- Job: upper jaw and half the handle of hand tweezers that lift a 100 mm wafer, 0.525 mm thick, by its rim.
- Datum: heel end and joint face. The heel joins a matching arm over a flat 21 mm long and 10.2 mm wide.
- The matching arm closes symmetrically. At rest its wafer plate runs from 118.4 to 125 mm and lies 6.6 to 6.7 mm beyond the joint face. A rim stop at 118.4 mm stands 2.5 mm toward this arm.
- Touch the wafer within 5 mm of the stop, never with a cut end.
- Jaw width: 14 mm at most. The next wafer is 4.2 mm above.
- Open at least 6 mm at rest; close with 4 N at 57 mm.
- Worst squeeze: 27 N at 57 mm, 6.5 N back at the jaw, no lasting bend.
- Cleanroom, solvents, 350 °C wafers.
- 6,000 a year; smallest cutter 1.5 mm.

The arm must be soft enough to close at 4 N, yet pass a pinch to its far end. I blank it from 1.5 mm quarter-hard 316L and mill the heel and spring to 0.7 mm, leaving grip and neck thick. At the worst squeeze the spring root sees (27 × 36 − 6.5 × 101) / (8.5 × 0.7² / 6) = 455 MPa, below the 515 MPa yield.

The press coins the grip and sets the arm outward, which puts the soles 1.0 mm off the joint face and 7.7 mm from the plate.

The head is 0.4 mm thick and drops 3.2 mm. That exceeds the 2.5 mm stop, so the toes land first, and the 3.6 mm total passes under the next wafer. Three 1.73 mm slots suit the cutter and leave four toes that can be levelled singly.

Each flat sole ends at 122.8 mm, 4.4 mm from the stop. Ahead of it the underside is ground upward at 4°, lifting the cut end 0.15 mm.

CAD program (FreeCAD, mm):

```python
"""Finger arm."""

import FreeCAD as App
import Part
from FreeCAD import Vector
from math import copysign, radians, sin, tan

LENGTH, HEAD_W = 125, 12
STRIP = 1.5  # grip and neck keep the strip's thickness, so that they pass the pinch to the jaws
HEEL_T, HEAD_T = 0.7, 0.4  # heel, spring and head are milled thin in the flat blank
SIDE = [(0, 5.4, 5),  # heel
        (25, 4.0, 150),  # waist
        (57, 4.8, 250),  # grip
        (88, 2.55, 200),  # neck
        (110.5, 2.75, 12),  # flare
        (115, HEAD_W / 2, 0.5)]  # shoulder
HEEL_L, CROWN_X = 21, 80
SET_R = 2  # tight, so that the set springs back only 0.1 degree
GRIP_ANGLE, NECK_ANGLE = 3.2, 1.2
SPRING_TAPER, HEAD_TAPER, BLEND_R = (32, 37), (106, 117), 10
RELIEF_X, RELIEF = 49, 0.2  # the spring's inner face is ground to a taper, from its root to this shoulder
GROOVES, GROOVE_PITCH, GRIP_X = 40, 1.0, 57
GROOVE_W, GROOVE_DEPTH = 0.6, 0.2
BEVEL_ANGLE = 25
BEVEL = [(29, -0.2), (36, 0.7), (46, 0.8), (57, 0.8), (68, 0.8), (78, 0.8),
         (88, 1.0), (98, 1.1), (105, 1.0), (111, -0.2)]  # x, width
JAW_ANGLE = 1.0  # what the bowed arms turn the jaws by: both lie flat on the wafer from 13 to 15 N of pinch
BEND_R = HEAD_T
FINGER_KNEE, DROP, DROP_ANGLE = 119.8, 3.2, 75  # deeper than the matching arm's 2.5 rim stop, yet 0.6 clear of the next wafer at 4.76 pitch
FINGERS = 4
FINGER_W = 1.7
TOE_R = 1.0
FINGER_PITCH = (HEAD_W - FINGER_W) / (FINGERS - 1)
SLOT_W = FINGER_PITCH - FINGER_W
SLOT_R = 0.75  # the slots run right through the lower bend, and end round
SOLE_END, TOE_LIFT = 122.8, 4  # ahead of the soles the toes rise clear of the wafer
OVERRUN = 5  # the formed section runs past both ends of the outline


def slope(angle):
    return tan(radians(angle))


def rise(x):
    """Height of the inner face at x, at rest."""
    return (min(x, CROWN_X) - HEEL_L) * slope(GRIP_ANGLE) + max(x - CROWN_X, 0) * slope(NECK_ANGLE)


def jaw_z(knee, offset, x=LENGTH):
    """Height of a jaw's gripping face at x."""
    return rise(knee) + offset + (x - knee) * slope(JAW_ANGLE)


def foot_x(knee, offset, angle):
    """Where a jaw's wall meets its gripping face."""
    return knee + abs(offset) / slope(angle)


def face_lines(knee, offset, angle):
    """Inner and outer face of an arm, from the side: x, z, radius."""
    foot = foot_x(knee, offset, angle)
    shift = copysign(HEAD_T * slope(angle / 2), -offset)
    knee_r, foot_r = (BEND_R, BEND_R + HEAD_T) if offset < 0 else (BEND_R + HEAD_T, BEND_R)
    (spring, grip), (neck, head), end = SPRING_TAPER, HEAD_TAPER, LENGTH + OVERRUN
    inner = [(-OVERRUN, 0, 0), (HEEL_L, 0, SET_R),
             (RELIEF_X, rise(RELIEF_X) + RELIEF, 0), (RELIEF_X + RELIEF, rise(RELIEF_X + RELIEF), 0),
             (CROWN_X, rise(CROWN_X), SET_R), (knee, rise(knee), knee_r),
             (foot, jaw_z(knee, offset, foot), foot_r), (end, jaw_z(knee, offset, end), 0)]
    outer = [(-OVERRUN, HEEL_T, 0), (HEEL_L, HEEL_T, SET_R), (spring, rise(spring) + HEEL_T, BLEND_R),
             *[(x, rise(x) + STRIP, r) for x, r in ((grip, BLEND_R), (CROWN_X, SET_R), (neck, BLEND_R))],
             (head, rise(head) + HEAD_T, BLEND_R), (knee + shift, rise(knee + shift) + HEAD_T, foot_r),
             (foot + shift, jaw_z(knee, offset, foot + shift) + HEAD_T, knee_r),
             (end, jaw_z(knee, offset, end) + HEAD_T, 0)]
    return inner, outer


def both_sides(side):
    return [(x, -y, r) for x, y, r in side] + side[::-1]


def rounded(corners):
    """A polygon with its own radius at each corner."""
    points = [Vector(u, v, 0) for u, v, _ in corners]
    bends = []  # start, middle and end of each arc, or just the sharp corner
    for i, (_, _, radius) in enumerate(corners):
        corner = points[i]
        if not radius:
            bends.append([corner])
            continue
        back = (points[i - 1] - corner).normalize()
        ahead = (points[(i + 1) % len(points)] - corner).normalize()
        half = back.getAngle(ahead) / 2
        inward = (back + ahead).normalize()
        bends.append([corner + back * (radius / tan(half)),
                      corner + inward * (radius / sin(half) - radius),
                      corner + ahead * (radius / tan(half))])
    edges = []
    for i, bend in enumerate(bends):
        edges.append(Part.LineSegment(bends[i - 1][-1], bend[0]).toShape())
        if len(bend) == 3:
            edges.append(Part.Arc(*bend).toShape())
    return Part.Face(Part.Wire(edges))


def slab(corners):
    """A rounded polygon, extruded by HEAD_W to both sides of the XY plane."""
    face = rounded(corners)
    face.translate(Vector(0, 0, -HEAD_W))
    return face.extrude(Vector(0, 0, 2 * HEAD_W))


def grooves():
    """The vees that are coined across the grip."""
    first = -(GROOVES - 1) / 2 * GROOVE_PITCH
    ridge = GROOVE_DEPTH * (GROOVE_PITCH / GROOVE_W - 1)  # where neighbouring vees meet, above the grip
    profile = [(first - GROOVE_W, GROOVE_DEPTH)]
    for i in range(GROOVES):
        x = first + i * GROOVE_PITCH
        if i:
            profile.append((x - GROOVE_PITCH / 2, ridge))
        profile.append((x, -GROOVE_DEPTH))
    profile.append((-first + GROOVE_W, GROOVE_DEPTH))
    points = [Vector(x, -HEAD_W / 2, z) for x, z in profile]
    vees = Part.Face(Part.makePolygon(points + points[:1])).extrude(Vector(0, HEAD_W, 0))
    vees.Placement = App.Placement(Vector(GRIP_X, 0, rise(GRIP_X) + STRIP),
                                   App.Rotation(Vector(0, 1, 0), -GRIP_ANGLE))
    return vees


def bevels():
    """The wedges that are coined along both outer edges of grip and neck."""
    plan = rounded(both_sides(SIDE))
    w, h = 1.5 * STRIP, 1.5 * STRIP * slope(BEVEL_ANGLE)
    sections = []
    for x, width in BEVEL:
        edge = plan.common(Part.makeLine(Vector(x, 0, 0), Vector(x, HEAD_W, 0))).Length
        y, z = edge - width, rise(x) + STRIP
        sections.append(Part.makePolygon([Vector(x, y + w, z - h), Vector(x, y + w, z + h),
                                          Vector(x, y - w, z + h), Vector(x, y + w, z - h)]))
    wedge = Part.makeLoft(sections, True, False, False, 8)
    return [wedge, wedge.mirror(Vector(0, 0, 0), Vector(0, 1, 0))]


def pressed_arm(inner, outer, tip_r):
    arm = slab(inner + outer[::-1]).rotated(Vector(0, 0, 0), Vector(1, 0, 0), 90)
    arm = arm.common(slab(both_sides(SIDE + [(LENGTH, HEAD_W / 2, tip_r)])))
    for wedge in bevels():
        arm = arm.cut(wedge)
    return arm.cut(grooves())


FINGER_LINES = face_lines(FINGER_KNEE, -DROP, DROP_ANGLE)
TOE_L = LENGTH - foot_x(FINGER_KNEE, DROP, DROP_ANGLE)
SOLE_Z = jaw_z(FINGER_KNEE, -DROP, SOLE_END)
TOE_RELIEF = Part.makeBox(2 * OVERRUN, 2 * HEAD_W, OVERRUN, Vector(-OVERRUN, -HEAD_W, -OVERRUN))
TOE_RELIEF.Placement = App.Placement(Vector(SOLE_END, 0, SOLE_Z),
                                     App.Rotation(Vector(0, 1, 0), -(JAW_ANGLE + TOE_LIFT)))

arm = pressed_arm(*FINGER_LINES, TOE_R)
slot = slab(both_sides([(LENGTH - TOE_L, SLOT_W / 2, SLOT_R), (LENGTH + TOE_L, SLOT_W / 2, SLOT_R)]))
for i in range(FINGERS - 1):  # three slots part the four toes
    arm = arm.cut(slot.translated(Vector(0, (i - (FINGERS - 2) / 2) * FINGER_PITCH, 0)))
arm = arm.cut(TOE_RELIEF)

result = arm
Part.show(result)
```
